Eight cables come down from above to a drive unit that steers ±110°. They should twist only in their free loop overhead, so something on the unit must hold them exactly on the steering axis.

Datum: the steering axis and the unit's top face, z = 0. The face has M6 threads at (±12, ±57). The cables are gripped by a bought rubber entry that snaps into a 56 × 44 window, R8, in 3 mm sheet, with its long side along y; its flange is 68 × 56. Below it the cables spread toward +x and −x and dive through the unit. Everything must stay inside a 150 mm bore up to z = 38, and inside a fixed 110 mm hole above that, while it turns. The entry should sit about 45 mm up. Only the cables pull on it. Damp; 40 a year.

A hat-shaped strip answers most of this: feet on the threads, two legs, and a flat top for the entry. It is open toward +x and −x, just where the cables need to leave.

The sheet is 3.04 mm S235, because the entry's barbs fit that thickness. The strip is 56 mm wide, like the entry's flange. The legs stand 86 mm apart outside, so the window's 56 mm lie on the flat of the top, clear of the bends. At the top the corners are 51 mm from the axis, 3.7 mm inside the fixed hole; the feet end at 73 mm, inside the 150 bore. The top is at 44.6 mm.

It is laser-cut, then bent four times with a 4 mm inner radius, feet first, since the finished legs would be in the way of the tool. Zinc plating is enough for the damp.

CAD program (CadQuery, mm):

```python
"""Loop bracket. A hat on the base plate. The entry in its top grips the cables on the steering axis, so that they twist only in the free arch above it."""

import cadquery as cq

T3 = 3.04
T25 = 25.4
CLEAR = {3: 3.4, 4: 4.5, 5: 5.5, 6: 6.6, 8: 9, 10: 11, 12: 13.5, 16: 17.5}  # clearance holes, ISO 273
ENTRY_SIZE, ENTRY_R = (56, 44), 8  # windows for the cable entries
FORK_Z = 260
LOOP_TOP, LOOP_W, LOOP_LEG, LOOP_FOOT = 330, 56, 43, 67


def corners(dx, dy, about=(0, 0)):
    return [(about[0] + i * dx, about[1] + j * dy) for i in (-1, 1) for j in (-1, 1)]


def round_off(body, points, radius):
    """Rounds those edges along x that lie nearest to the points (y, z)."""
    edges = [
        body.edges("|X").edges(cq.selectors.NearestToPointSelector((0, y, z))).val()
        for y, z in points
    ]
    return body.newObject(edges).fillet(radius)


LOOP_SCREWS = corners(12, 57)

r, top = 4, LOOP_TOP - FORK_Z - T25
right = [(LOOP_FOOT, 0), (LOOP_FOOT, T3), (LOOP_LEG, T3), (LOOP_LEG, top)]
inner = [(LOOP_LEG - T3, top - T3), (LOOP_LEG - T3, 0)]
flip = lambda points: [(-y, z) for y, z in points[::-1]]

bracket = (
    cq.Workplane("YZ")
    .polyline([*right, *flip(right), *flip(inner), *inner])
    .close()
    .extrude(LOOP_W / 2, both=True)
)
bracket = round_off(bracket, [right[2], inner[0], *flip([right[2], inner[0]])], r)
bracket = round_off(bracket, [right[3], inner[1], *flip([right[3], inner[1]])], r + T3)

screws = cq.Workplane("XY").pushPoints(LOOP_SCREWS).circle(CLEAR[6] / 2).extrude(T3)
entry = (
    cq.Workplane("XY", origin=(0, 0, top - T3))
    .rect(ENTRY_SIZE[1], ENTRY_SIZE[0])
    .extrude(T3)
    .edges("|Z")
    .fillet(ENTRY_R)
)

result = bracket.cut(screws).cut(entry)
```
